Behind the keyway of a car's tailgate lock sits a flap of less than 1 g that must close by itself each time the key is withdrawn; this part closes it. The flap hangs on a 1.8 mm axle and swings 90 degrees. On one side of its 2.2 mm wide neck 4.2 mm of the axle is free. A fixed wall runs parallel to the axle, 1.4 mm from its centre on the side away from the flap, and the bay is 3.4 mm deep below the axle. The neck's underside lies 0.9 mm below the axle's centre and can be pushed up to 2.3 mm out. At least 0.3 N mm is wanted with the flap shut. Water and salt get in, and 300,000 are needed a year.

Stainless 301 wire suits the salt, coiled and stress relieved. The force is tiny and the swing long, so I want thin wire and many turns: 0.3 mm wire, about 9.4 turns on a 2.5 mm mean diameter. The coil is 3.4 mm long and fits the 4.2 mm of free axle.

The rate is 193,000 x 0.3^4 / (64 x 2.5 x 9.4) = 1.04 N mm per radian. Fitted with 20 degrees of wind it gives 0.36 N mm with the flap shut, and 2 N mm at 90 degrees open, when the wire sees about 750 MPa. The coil tightens as the flap opens, but its 2.2 mm bore stays above 2.1 mm, clear of the axle.

One leg is straight, 3 mm long, and lies against the fixed wall. The other, with the flap shut, reaches out 1.9 mm towards it and ends in a 2.4 mm hook parallel to the axle, which passes under the neck and pushes it up.

The program draws the spring free, as it is coiled. With the flap shut it has 9.425 turns and its hook touches the neck; coiled to that shape it would have no wind and give 0 N mm there, not the 0.3 wanted. So the free shape has 9.37 turns, which puts the hook 20 degrees further in the flap's closing direction, and pressing the hook back under the neck at fitting winds the coil.

The part in FreeCAD (millimetres):

```python
"""Shutter spring, drawn free, as coiled.

z runs along the flap's axle, +x points to the fixed wall and +y down into the bay."""

import FreeCAD as App
import Part
from FreeCAD import Vector
from math import cos, radians, sin

SHUTTER_SPRING = (0.3, 1.25, 9.37, 3, 1.8, 2.4)  # 9.425 turns when fitted with the flap shut: 20 degrees of wind


def polar(r, angle):
    return r * cos(radians(angle)), r * sin(radians(angle))


def spring(wire, radius, turns, fixed, moving, hook):
    pitch = 1.1 * wire
    bend = 1.5 * wire
    start = Part.Wire(
        Part.Circle(Vector(radius, 0, 0), Vector(0, -1, 0), wire / 2).toShape()
    )

    helix = Part.Wire(Part.makeHelix(pitch, pitch * turns, radius, 0, True).Edges)
    coil = helix.makePipeShell([start], True, True)

    fixed_arm = Part.Face(start).extrude(Vector(0, fixed, 0))

    # The moving arm leaves the coil on its tangent, then turns along the axle into the hook
    end = Vector(*polar(radius, -360 * turns), pitch * turns)
    tangent = Vector(*polar(1, -360 * turns - 90), 0)

    def arm_point(along, up):
        return end + tangent * along + Vector(0, 0, up)

    bend_start = arm_point(moving - bend, 0)
    bend_middle = arm_point(
        moving - bend + bend * sin(radians(45)), bend - bend * cos(radians(45))
    )
    bend_end = arm_point(moving, bend)
    arm_path = Part.Wire([
        Part.LineSegment(end, bend_start).toShape(),
        Part.Arc(bend_start, bend_middle, bend_end).toShape(),
        Part.LineSegment(bend_end, arm_point(moving, hook)).toShape(),
    ])
    arm_profile = Part.Wire(Part.Circle(end, tangent, wire / 2).toShape())
    moving_arm = arm_path.makePipeShell([arm_profile], True, False)

    return coil.fuse(fixed_arm).fuse(moving_arm)


result = spring(*SHUTTER_SPRING)
Part.show(result)
```
